- Carries the right end of a pipetting gantry's rear beam, 196 mm above the base rail. One per machine, 150 a year.
- Datum: centre of the post's foot; x outward, y to the rear, z up.
- Base rail below: four M6 screws from underneath at x ±18, y ±16.
- Beam above: M6 screws from above at the same places, except x +18, y −16, where a rail screw blocks the driver.
- A side plate lies against the plane x = +28, with one M3 screw at y +2, z 105.
- A trim plate lies against the plane y = −26, with M3 screws at x +16, z 133 and x +4, z 14.
- Worst load: 200 N along x, 96 mm above the post's top, when the arm hits its end stop.
- Indoor bench use, occasional splashes.

The post is mostly a spacer that must take screws at both ends and on two faces. An aluminium extrusion can provide all those places in its section, so each post only needs sawing, drilling and tapping before it is anodised black.

The section is 56 × 52 mm with 3 mm walls. Each corner holds a 5 mm port, which is tapped M6 for 16 mm at the ends. The outer front port stays untapped at the top, where no screw can reach it.

If this post took the whole stop load, its foot would see 200 N × 0.292 m = 58 N m. Two pairs of screws 36 mm apart share that at about 810 N a screw.

The trim plate's upper screw falls in a solid corner. Its lower one would meet only a 3 mm wall, so a rib makes the middle of that face 8 mm thick. The side plate's M3 screw has six turns in the plain wall.

The model, in CadQuery:

```python
"""Right post. Here z = 0 is the bench, so the post's foot is at z = 147; x and y are counted from its centre."""

import cadquery as cq

WIDTH = 878
HALF = WIDTH / 2
PLATE_T = 3
SIDES = (-1, 1)
PITCH = 0.5  # M3
DECK_Z = 150
FRAME_Z, FRAME_X = DECK_Z - PLATE_T, HALF - PLATE_T
BAR_W, BAR_D, BAR_WALL, BAR_RIB, BAR_PORT = 56, 52, 3, 8, (18, 16)  # one profile for posts and cross members
BAR_X = FRAME_X - BAR_W / 2
POST_Y = 618
UPRIGHT_SCREW_Y = 620
UPRIGHT_SCREW_Z = 252
POST_PLATE_SCREWS = ((424, 280), (412, 161))
BEAM_BOTTOM = 343
LENGTH = BEAM_BOTTOM - FRAME_Z

PORTS = [(s * BAR_PORT[0], t * BAR_PORT[1]) for s in SIDES for t in SIDES]
BEAM_PORTS = [(x, y) for x, y in PORTS if x < 0 or y > 0]  # a post's outer front port stays free: the rail's last screw stands over it

foot = cq.Workplane("XY", origin=(0, 0, FRAME_Z))
head = cq.Workplane("XY", origin=(0, 0, BEAM_BOTTOM))
outer_side = cq.Workplane("YZ", origin=(BAR_W / 2, 0, 0))

# Four screw ports for M6 in the corners, and a rib for threads in each long wall.
u, v, bu, bv = BAR_W / 2 - BAR_WALL, BAR_D / 2 - BAR_WALL, BAR_PORT[0] - 5, BAR_PORT[1] - 5
quarter = [(u, bv), (bu, bv), (bu, v), (7, v), (7, BAR_D / 2 - BAR_RIB)]
half = quarter + [(-a, b) for a, b in quarter[::-1]]


def at_port(edge):
    """True for the cavity's edges that go round a screw port."""
    c = edge.Center()
    return abs(abs(c.x) - bu) < 1e-4 and abs(abs(c.y) - bv) < 1e-4


cavity = foot.polyline(half + [(-a, -b) for a, b in half]).close().extrude(LENGTH)
cavity = cavity.edges("|Z").filter(lambda e: not at_port(e)).fillet(1)
cavity = cavity.edges("|Z").filter(at_port).fillet(4)

post = (
    foot.rect(BAR_W, BAR_D)
    .extrude(LENGTH)
    .edges("|Z")
    .fillet(3)
    .cut(cavity)
    .copyWorkplane(foot)
    .pushPoints(PORTS)
    .circle(5 / 2)
    .cutBlind(LENGTH)
)

# M6 threads in the ports, at the foot and under the beam
post = post.copyWorkplane(foot).pushPoints(PORTS).circle(6 / 2).cutBlind(16)
post = post.copyWorkplane(head).pushPoints(BEAM_PORTS).circle(6 / 2).cutBlind(-16)

# M3 through the outer wall for the upright
post = (
    post.copyWorkplane(outer_side)
    .moveTo(UPRIGHT_SCREW_Y - POST_Y, UPRIGHT_SCREW_Z)
    .circle(3 / 2)
    .cutBlind(-(BAR_WALL + 2 * PITCH))
)

# Blind M3 holes for the plate; the core hole runs 1.6 pitches past the thread.
core, thread = 3 - PITCH, 5.2
depth = thread + 1.6 * PITCH
plate_hole = (
    cq.Workplane("XY")
    .polyline([(0, 0), (3 / 2, 0), (3 / 2, thread), (core / 2, thread), (core / 2, depth), (0, depth + 0.3 * core)])
    .close()
    .revolve(360, (0, 0, 0), (0, 1, 0))
)
for x, z in POST_PLATE_SCREWS:
    post = post.cut(plate_hole.translate((x - BAR_X, -BAR_D / 2, z)))

result = post
```
